An autonomous pallet truck backs its forks into pallets and won't always be perfectly centred. The nose closes each fork's tip and guides it in.

Distances are back from the tip, heights from the floor with the fork lowered.

- Fork: 170 wide outside, sides 5 thick, ending 120 back; top face at height 85, its long edges rounded to 13 outside. A flat tongue of the fork's top, 5 thick, runs forward inside the nose.
- Pallet opening: 227.5 wide, 100 high.
- Entry roller: 44 diameter, axis 100 back at height 34. It should meet low obstacles before the nose does.
- A photoelectric sensor, M12 × 1, looks forward on the centre line at height 63.
- Knocks against pallet blocks: 405 kg at 0.3 m/s, about 18 J.
- 240 a year.

A strip on edge, folded round the tip, gives guiding flanks and a closed front in one piece. It is laser cut from S355, 5 thick like the fork's sides, so the two meet wall to wall with 2 left for the weld. Only the top edges don't match: the fork's are rounded to 13 and the strip's are cut square. Left so, a corner at each end stands up to 5 out past the fork, faces back and can catch film or splinters as the fork leaves a pallet. So once the nose is welded on, both corners are ground down to the fork's round. Carried straight forward, the round runs out by itself after some 35, because the nose narrows.

From 170 the nose narrows to 84 at the tip, 43 on each side over 118, or about 20°. In an opening of 227.5 the tip has some 70 to spare on each side, where the full fork has under 30.

Both folds turn 70° with an inside radius of 20, so the corners slide along a block instead of digging in. About 49 of flat front remains between them, enough for the sensor and its nut. The M12 × 1 thread is cut straight into the 5 mm wall.

The strip is 39 high. Its top is flush with the fork at 85. Its foot at 46 lets anything lower pass under to the roller.

The part in build123d (millimetres):

```python
"""Fork nose. The tip lies at Y = 1210, the fork's centre line at X = 0; Z is the height over the floor, fork lowered."""

from build123d import *

PLATE = 10
LUG_REACH = 50
HEEL_Y = LUG_REACH
FORK_W = 170
FORK_T = 5
FORK_R = 8
FORK_TOP = 85
FORK_LENGTH = 1150
FORK_TIP = HEEL_Y + PLATE + FORK_LENGTH
NOSE_Y, NOSE_FOOT, NOSE_HALF, NOSE_R = FORK_TIP - 120, 46, 42, 20
NOSE = [(FORK_W / 2, NOSE_Y + 2), (NOSE_HALF, FORK_TIP), (-NOSE_HALF, FORK_TIP), (-FORK_W / 2, NOSE_Y + 2)]
TIP_SENSOR_Z = 63
ABOVE = (Align.CENTER, Align.CENTER, Align.MIN)
CUT = Mode.SUBTRACT


def outline(points, mode=Mode.ADD):
    """A polygon in the open sketch; a third number rounds that corner."""
    with BuildSketch(mode=Mode.PRIVATE) as shape:
        Polygon(*[p[:2] for p in points], align=None)
        for p in points:
            if len(p) > 2 and p[2]:
                fillet(shape.vertices().sort_by_distance((*p[:2], 0))[0], p[2])
    add(shape.sketch, mode=mode)


def inset_line(points, t):
    """An open polyline, moved by t to its left."""
    line = [Vector(*p[:2]) for p in points]
    normals = [Vector(0, 0, 1).cross(b - a).normalized() for a, b in zip(line, line[1:])]
    moved = [p + (m + n) * (t / (1 + m.dot(n))) for p, m, n in zip(line, normals[:1] + normals, normals + normals[-1:])]
    return [(p.X, p.Y) for p in moved]


def strip(points, t, r):
    """The section of a folded sheet whose outside runs anticlockwise through the points; r is the inside radius."""
    bent = lambda line, radius: [line[0], *[(*p, radius) for p in line[1:-1]], line[-1]]
    outline(bent(points, r + t) + bent(inset_line(points, t), r)[::-1])


def drilled(d, start, way, depth, point=False):
    """A hole in the open part; a blind one ends in the drill's point."""
    with Locations(Plane(start, z_dir=way)):
        Cylinder(d / 2, depth, align=ABOVE, mode=CUT)
        if point:
            with Locations((0, 0, depth)):
                Cone(d / 2, 0, 0.3 * d, align=ABOVE, mode=CUT)


with BuildPart() as nose:
    with BuildSketch(Plane.XY.offset(NOSE_FOOT)):
        strip(NOSE, FORK_T, NOSE_R)
    extrude(amount=FORK_TOP)  # over-high, until the fork's outline trims it
    side, r = FORK_W / 2 + 0.1, FORK_R + FORK_T  # 0.1 wide, for the flanks themselves aren't ground
    with BuildSketch(Plane.XZ):  # the top corners at both ends are ground to the fork's round
        outline([(side, 0), (side, FORK_TOP, r), (-side, FORK_TOP, r), (-side, 0)])
    extrude(amount=-FORK_TIP - 1, mode=Mode.INTERSECT)
    drilled(12, (0, FORK_TIP, TIP_SENSOR_Z), (0, -1, 0), FORK_T)

result = nose.part
```
